Behind a cross joint in a training platform's floor lies this 15 mm thick panel, x 0 to 1,200 from the platform's centreline and y 0 to 1,850 from the joint, less a trench inside x 210 that ends at y 1,800. A clad pillar stands over x 820 to 1,200, y 1,320 to 1,750; its post has a 160 mm square foot at 905, 1,535, and six cables rise in front of the post from under the floor. Screw holes wait in 40 mm joists at x 232 and 1,008, y 50, 910 and 1,810 (a third joist at x 620 and a cross joist under the strip behind the trench only support), in an edge joist at x 1,164, y 50 and 1,260, which ends at y 1,300, and in splice boards at x 341, 511, 729 and 899, y 30; skirts screw on at y 1,190, 1,432 and 1,730 and at x 1,080 behind, people load it with 2 kN, and five are made a year.

The pillar decides this panel. One routed opening, x 820 to 1,165 and y 1,335 to 1,620, clears the post's foot by 5 mm and leaves space in front for the cables. The pillar covers it, but its inner edge lies right at the pillar's face, 180 mm past the joist at x 620, and needs a load test.

Outside the opening a 35 mm strip remains. It has to stay that wide, because a skirt screw's pilot hole goes 26 mm into it.

Plywood suits the routed outline and the screws in its edge. On the open floor, 2 kN over a clear span of 348 mm gives about 15 MPa with 300 mm of width sharing. Behind the pillar the outer corner is only 230 mm wide, and with the edge joist ending at y 1,300 it overhangs the joist at x 1,008 by 172 mm. A load at the very edge then gives 40 MPa, about the full rated strength of birch plywood, which leaves no margin. So the frame's designer is asked to run the edge joist, x 1,135 to 1,175, on to y 1,840, with a further leg beside the post at y 1,535. It passes under the opening 150 mm clear of the post's foot. With it the overhang is 25 mm and the stress about 6 MPa. The panel only rests on this length, as on the joist at x 620, and needs no more screws. Nobody may step on the corner until the joist is under it, and the corner still needs its load test.

Twelve screws sit in 12 mm counterbores, 5 mm deep, below the floor covering.

The model, in FreeCAD:

```python
"""Rear panel left. Here y starts 90 mm in front of the joint, so it is 90 more than in the brief; z runs up from the panel's underside."""

import math
import FreeCAD as App
import Part
from FreeCAD import Vector

X, Y, Z = Vector(1, 0, 0), Vector(0, 1, 0), Vector(0, 0, 1)
SHEET_CLEAR = 5
DECK_X, DECK_Y, DECK_JOINT = 1200, (-1110, 1940), 90
PLY_T, SCREW_SINK = 15, 5
TRENCH_X = 210
TRENCH_Y = (-1050, 1890)
LANDING_Y = (-480, 1400)
JOISTS_X = (232, 620, 1008)
DECK_SCREWS_Y = (140, 1000, 1900)
RIM_JOIST_X, RIM_SCREW_OFFSET, RIM_SCREWS_Y = 1155, 9, (140, 1350)  # under the panel's side edge
BUTT_SCREWS = (170, 60)
WOOD_PILOT = 2.8
SKIRT_END = 120
FLANGE = 160
PORTAL = dict(y=1625, depth=430, post=905)  # middle and depth in y; post in x
PILLAR_SILLS = (35, 15)  # the deck's opening for a rear post runs on to this far from the pillar's outer side and front


def span(size, middle=0):
    return middle - size / 2, middle + size / 2


def outline(points):
    """Face: a polygon through (x, y, corner radius)."""
    ends, edges = [], []
    for k, (x, y, r) in enumerate(points):
        here = Vector(x, y, 0)
        if not r:
            ends.append((here, None, here))
            continue
        a, b = ((Vector(q[0], q[1], 0) - here).normalize() for q in (points[k - 1], points[(k + 1) % len(points)]))
        half = a.getAngle(b) / 2
        reach = r / math.tan(half)
        middle = here + (a + b).normalize() * (r / math.sin(half) - r)
        ends.append((here + a * reach, middle, here + b * reach))
    for (start, middle, end), (after, _, _) in zip(ends, ends[1:] + ends[:1]):
        if middle is not None:
            edges.append(Part.Arc(start, middle, end).toShape())
        if (after - end).Length > 1e-6:
            edges.append(Part.LineSegment(end, after).toShape())
    return Part.Face(Part.Wire(edges))


def oblong(us, vs, r=0):
    """Face: a rectangle between two pairs of limits."""
    return outline([(us[0], vs[0], r), (us[1], vs[0], r), (us[1], vs[1], r), (us[0], vs[1], r)])


def deck_edge(r=8):
    """A quarter of the deck's outline, from the side round to the trench."""
    return [(DECK_X, DECK_JOINT, 0), (DECK_X, DECK_Y[1], 3), (0, DECK_Y[1], 0),
            (0, TRENCH_Y[1], 0), (TRENCH_X, TRENCH_Y[1], r), (TRENCH_X, DECK_JOINT, 0)]


def post_opening():
    inner = span(FLANGE + 10, PORTAL["post"])[0]
    back = span(FLANGE + 10, PORTAL["y"])[1]
    front = PORTAL["y"] - PORTAL["depth"] / 2 + PILLAR_SILLS[1]
    return oblong((inner, DECK_X - PILLAR_SILLS[0]), (front, back), 8)


def deck_screws():
    return [(x, y) for x in JOISTS_X[::2] for y in DECK_SCREWS_Y] + [(RIM_JOIST_X + RIM_SCREW_OFFSET, y) for y in RIM_SCREWS_Y]


def butt_screws():
    y = DECK_JOINT + BUTT_SCREWS[1] / 2
    return [(x, y) for near, far in zip(JOISTS_X, JOISTS_X[1:]) for x in span(BUTT_SCREWS[0], (near + far) / 2)]


def skirt_screws():
    """The screws into the plywood's edge: (place, outward)."""
    z = PLY_T / 2
    return [(Vector(DECK_X, LANDING_Y[1] - SKIRT_END, z), X),
            (Vector(DECK_X, LANDING_Y[1] + 2 + SKIRT_END, z), X),
            (Vector(DECK_X, DECK_Y[1] - SKIRT_END, z), X),
            (Vector(DECK_X - SKIRT_END, DECK_Y[1], z), Y)]


panel = outline(deck_edge()).extrude(Z * PLY_T)
panel = panel.cut(post_opening().extrude(Z * PLY_T))

holes = []
for x, y in deck_screws() + butt_screws():
    bore = Part.makeCylinder(SHEET_CLEAR / 2, PLY_T, Vector(x, y, 0))
    sink = Part.makeCylinder(6, SCREW_SINK, Vector(x, y, PLY_T - SCREW_SINK))
    holes.append(bore.fuse(sink))
for place, out in skirt_screws():
    holes.append(Part.makeCylinder(WOOD_PILOT / 2, 26, place, out * -1))

result = panel.cut(holes)
Part.show(result)
```
